- A motor's stator is closed from nine separate wound teeth. One of these goes on each end and keeps them a ring until the housing is on.
- Each tooth has a 0.8 mm hole in its end, 17.15 mm from the motor's axis; the holes are 40 degrees apart.
- Free room: from the coil formers at 16.6 mm radius to the housing's bore at 17.7, and 6 mm high.
- Live coil ends and terminals are close by.
- Loads: handling, soldering of a circuit board, then a housing at 150 °C slid over the outside. Resin locks everything afterwards.
- Needed: 24,000 a year.

The job lasts only until the housing and the resin take over, so a light press fit is enough. With live terminals next to it the ring should not conduct, and it must stand brief contact with a 150 °C housing: glass-filled, flame-retardant PA6, injection moulded.

It fills the gap it is given, from 16.7 to 17.6 mm radius, leaving 0.1 mm on each side. At 1.6 mm high it stays far below the room's limit.

Nine pegs of 0.86 mm, 1.4 long, press 0.06 tight into the teeth. Their tips have 0.15 mm chamfers to find the holes, since all nine go in together. The pegs lie in the core half of the mould and the gate is on the plain back.

CAD program (CadQuery, mm):

```python
"""Retaining ring."""

import cadquery as cq

TEETH = 9
PEG_D, PEG_L, PEG_FIT = 0.8, 1.4, 0.06
RING_PEG_AT = 17.15
RING = (16.7, 17.6, 1.6)  # retaining ring: radii and height


def make_retaining_ring():
    inner, outer, high = RING
    ring = (
        cq.Workplane("XZ")
        .polyline([(inner, 0), (outer, 0), (outer - 0.02, high), (inner + 0.02, high)])
        .close()
        .revolve(360, (0, 0, 0), (0, 1, 0))
    )
    pegs = (
        cq.Workplane("XY")
        .polarArray(RING_PEG_AT, 0, 360, TEETH)
        .circle((PEG_D + PEG_FIT) / 2)
        .extrude(-PEG_L)
    )
    return ring.union(pegs).faces("<Z").edges().chamfer(0.15)


result = make_retaining_ring()
```
